Behind the roller of a robot vacuum, dirt escapes and air leaks in through the gap between the mouth's rear edge and the floor. A wiper must close most of that gap.

Interfaces, from the floor and the roller's axis:
- The roller's axis is 19 mm up; its bristles sweep a radius of 19.9 mm.
- The wiper is fixed to a flat vertical face 17.4 mm behind the axis, 4.0 to 7.2 mm above the floor, at the rear of a mouth 147.2 mm wide.

It passes over hard floors, joints and rugs at 0.3 m/s, forward and back, and must neither scratch nor hold the robot up. Grit and damp dust are normal. We need 60,000 a year.

The wiper must bend over joints in both directions and come back, so it is natural rubber. A plain strip needs no mould: it is die-cut from 1 mm sheet, 146 mm long, with 0.6 mm free at each end of the mouth.

It covers the full 3.2 mm height of the face for its adhesive and hangs 3.4 mm below it, which leaves 0.6 mm above a hard floor. Air is throttled there, but the strip doesn't drag.

The roller limits the thickness. With 1 mm, the upper front edge lies 16.4 mm behind and 11.8 mm below the axis, 20.2 mm away, so the bristles clear it by 0.3 mm. At 2 mm they would touch. Corners are rounded by 0.5 mm.

The part in CadQuery (millimetres):

```python
"""Guard lip, drawn lying flat: y is the height above the floor, and z runs rearward from the front face (z = 0) to the glued face (z = 1)."""

import cadquery as cq

ROLLER_L = 146
LIP_TOP = 7.2
LIP_BOTTOM = 0.6

result = (
    cq.Workplane("XY")
    .center(0, (LIP_BOTTOM + LIP_TOP) / 2)
    .rect(ROLLER_L, LIP_TOP - LIP_BOTTOM)
    .extrude(1)
    .edges("|Z")
    .fillet(0.5)
)
```
